The roof of a crawler's sealed hull is only 2.5 mm thick and cannot take screws. A cover on top of it must hold the camera mount.

Datum: hull top, centreline, midway between the axles; y to the rear.
- Hull: 58 mm wide. M3 threads at (±22.3, -92).
- Two lugs, x 23 to 27 on each side, y 54 to 96.5, 6 mm high. An M3 screw through each, at y 92.5 and 3 mm up, projects 4 mm inward.
- Mount, with its underside 6 mm up: M4 screws at (±15.5, -24) and an M5 screw at (0, -69), reaching to within 0.5 and 0.8 mm of the hull.
- Keep clear: a 17 mm round connector at (-4, 93.5), a valve behind y 96.8, a cable gland within x ±14 ahead of y -77, and its 7 mm lead, which drops in near x 8 from y -67 forward.
- Crews lift the 5 kg vehicle by the mount.
- Sewage; 200 a year.

The deck gives the mount's screws the metal that the roof lacks. At 6 mm it holds 5.5 mm of M4 thread and 5.2 mm of M5, a full diameter or more, and ends level with the lugs. It is milled from 6061 plate and anodised.

Lifting by the mount puts 50 N between the front screws and the rear pins. The plate then bends with at most 50 × 68 × 116.5 / 184.5 = 2,150 N mm, or 7.3 MPa across the mount's rear screw holes, so the threads set the thickness and not the load.

The rear narrows to 44.8 mm and slides between the lugs with 0.6 mm to spare each side. Their screw tips enter 3.2 mm holes there, so the rear needs no thread in the roof. Two countersunk screws hold the front, over the hull's thick walls. The notches follow the neighbours: 17.5 mm wide for the connector, 30 mm for the gland, and a 7 mm slot for the lead.

The part in FreeCAD (millimetres):

```python
"""Deck. Here z counts from the ground, so the hull's top lies at z = 64; x and y are the brief's."""

import FreeCAD as App
import Part
from FreeCAD import Vector

CLEAR = {1.6: 1.8, 2: 2.4, 2.5: 2.9, 3: 3.4, 4: 4.5, 5: 5.5}  # ISO 273 clearance holes
SINK = {2: 4.5, 3: 6.8}  # countersinks for ISO 10642
TAIL_Y = 112
SADDLE_Y = -101
HULL_TOP = 64
DECK_Z = 70
LUG_X, LUG_W, LUG_Y, PIN_Y = 23, 4, (54, 96.5), 92.5
DECK_W, DECK_GAP = 57, (0.6, 4.5)  # gap beside and ahead of each lug
PIN_L = 8
PIN_DEPTH = PIN_L - LUG_W
DECK_SCREWS = [(-22.3, -92), (22.3, -92)]
GLAND_AT = (-4, 93.5)
GLAND_NOTCH = 17.5
MOUNT_SCREWS = [(-15.5, -24), (15.5, -24)]
MOUNT_ROOM = (30, -73.5, 84)  # width, rear end, ceiling
CHANNEL_X = 8.4
CAP_Y = -69
DECK_WAY = (-76, 7, -66)  # rear end of the deck's front notch; width and rear end of the lead's slot in it
UP = Vector(0, 0, 1)


def block(width, span, radius=0, x=0):
    """A block as thick as the deck, so wide in x, between two values of y."""
    shape = Part.makeBox(width, span[1] - span[0], thick, Vector(x - width / 2, span[0], HULL_TOP))
    if radius:
        shape = shape.makeFillet(radius, [e for e in shape.Edges if e.BoundBox.ZLength > thick / 2])
    return shape


def hole(d, depth, point, normal=UP, mouth=0):
    shape = Part.makeCylinder(d / 2, depth, point, -normal)
    if mouth:
        shape = shape.fuse(Part.makeCone(d / 2 + mouth, d / 2, mouth, point, -normal))
    return shape


def countersunk(size, depth, point):
    return hole(CLEAR[size], depth, point, mouth=(SINK[size] - CLEAR[size]) / 2)


thick = DECK_Z - HULL_TOP
deck = block(DECK_W, (SADDLE_Y, LUG_Y[1]))
for s in (-1, 1):
    deck = deck.cut(block(20, (LUG_Y[0] - DECK_GAP[1], TAIL_Y), 2.2, s * (LUG_X - DECK_GAP[0] + 10)))
deck = deck.cut(block(GLAND_NOTCH, (GLAND_AT[1] - GLAND_NOTCH / 2, TAIL_Y), 3.5, GLAND_AT[0]))
# Room for the head's gland, and the way of the camera lead
deck = deck.cut(block(MOUNT_ROOM[0], (SADDLE_Y - 10, DECK_WAY[0]), 3))
deck = deck.cut(block(DECK_WAY[1], (SADDLE_Y, DECK_WAY[2]), 3, CHANNEL_X - 0.4))

for x, y in DECK_SCREWS:
    deck = deck.cut(countersunk(3, thick, Vector(x, y, DECK_Z)))
for x, y in MOUNT_SCREWS:
    deck = deck.cut(hole(4, thick, Vector(x, y, DECK_Z)))
deck = deck.cut(hole(5, thick, Vector(0, CAP_Y, DECK_Z)))
for s in (-1, 1):
    point = Vector(s * (LUG_X - DECK_GAP[0]), PIN_Y, DECK_Z - thick / 2)
    deck = deck.cut(hole(3.2, PIN_DEPTH, point, Vector(s, 0, 0)))  # takes the tip of the lug's pin

result = deck.removeSplitter()
Part.show(result)
```
